This gear turns the steered drive wheel of a pallet truck, by 90° to either side. It is clamped between the wheel's gearbox below, which centres it on a neck of 114.95 mm, and the inner ring of a slewing bearing above. Eight M8 screws on a 139 mm circle hold all three together. The servo's shaft stands 165 mm from the steering axis and must turn 4.5 times as fast. Torque on the gear is 255 N m rated and 700 N m at peak, in both directions. An inductive switch with a 12 mm face looks down on the gear 128 mm from the axis, and has to find the straight-ahead position. The place is open to floor dust. The yearly need is 120.

A distance of 165 mm at 4.5:1 fixes the pitch radii at 135 and 30 mm, and leaves the module open. Module 4 would need 15 and 67.5 teeth, which can't be cut. Module 3 gives 20 and 90.

The peak of 700 N m puts 5.2 kN on the teeth. With a face of 25 mm the root stress is about 5,200 / (25 x 3 x 0.44) = 160 MPa, which hardened 42CrMo4 carries in both directions. The teeth are thinned by 0.2 mm for play.

The blank is turned from a rolled ring, hobbed, drilled and hardened. The 115 mm bore is ground last, because it sets how true the gear runs.

A 10 mm hole marks straight ahead. It sits at 124 mm and not under the switch's centre: at 128 it would break into the tooth gaps, which start at 131 mm.

The model, in CadQuery:

```python
"""Ring gear."""

import math
import cadquery as cq

MODULE = 3
RING_TEETH = 90
BACKLASH = 0.2
RING_BORE = 115
GEAR_W = 25
SLEW_IN = (139, 8, 22.5)
HOME_AT = (76, -103)  # centre switch over the ring gear
HOME_TURN = math.atan2(HOME_AT[1], HOME_AT[0])
CLEAR = {3: 3.4, 4: 4.5, 5: 5.5, 6: 6.6, 8: 9, 10: 11, 12: 13.5}  # ISO 273 medium


def toothed(teeth):
    """A spur gear of 20 degrees, with a tooth on its x axis."""
    pitch, pressure = MODULE * teeth / 2, math.radians(20)
    base, tip, root = pitch * math.cos(pressure), pitch + MODULE, pitch - 1.25 * MODULE
    involute = lambda a: math.tan(a) - a
    half = lambda r: (math.pi * MODULE / 2 - BACKLASH) / (2 * pitch) + involute(pressure) - involute(math.acos(min(base / r, 1)))
    spot = lambda r, a: (r * math.cos(a), r * math.sin(a))
    low = max(base, root)
    mid = (low + tip) / 2
    step = math.tau / teeth
    profile = cq.Workplane("XY").moveTo(*spot(root, -half(low)))
    for k in range(teeth):
        a = k * step
        if low > root:
            profile = profile.lineTo(*spot(low, a - half(low)))
        profile = (
            profile
            .threePointArc(spot(mid, a - half(mid)), spot(tip, a - half(tip)))
            .threePointArc(spot(tip, a), spot(tip, a + half(tip)))
            .threePointArc(spot(mid, a + half(mid)), spot(low, a + half(low)))
        )
        if low > root:
            profile = profile.lineTo(*spot(root, a + half(low)))
        profile = profile.threePointArc(spot(root, a + step / 2), spot(root, a + step - half(low)))
    return profile.close()


bolt_circle, bolts, start = SLEW_IN

result = (
    toothed(RING_TEETH)
    .extrude(GEAR_W)
    .faces(">Z")
    .workplane(origin=(0, 0, GEAR_W))
    .hole(RING_BORE)
    .polarArray(bolt_circle / 2, start, 360, bolts)
    .hole(CLEAR[8])
    .pushPoints([(124 * math.cos(HOME_TURN), 124 * math.sin(HOME_TURN))])
    .hole(10)  # mark for the centre switch
)
```
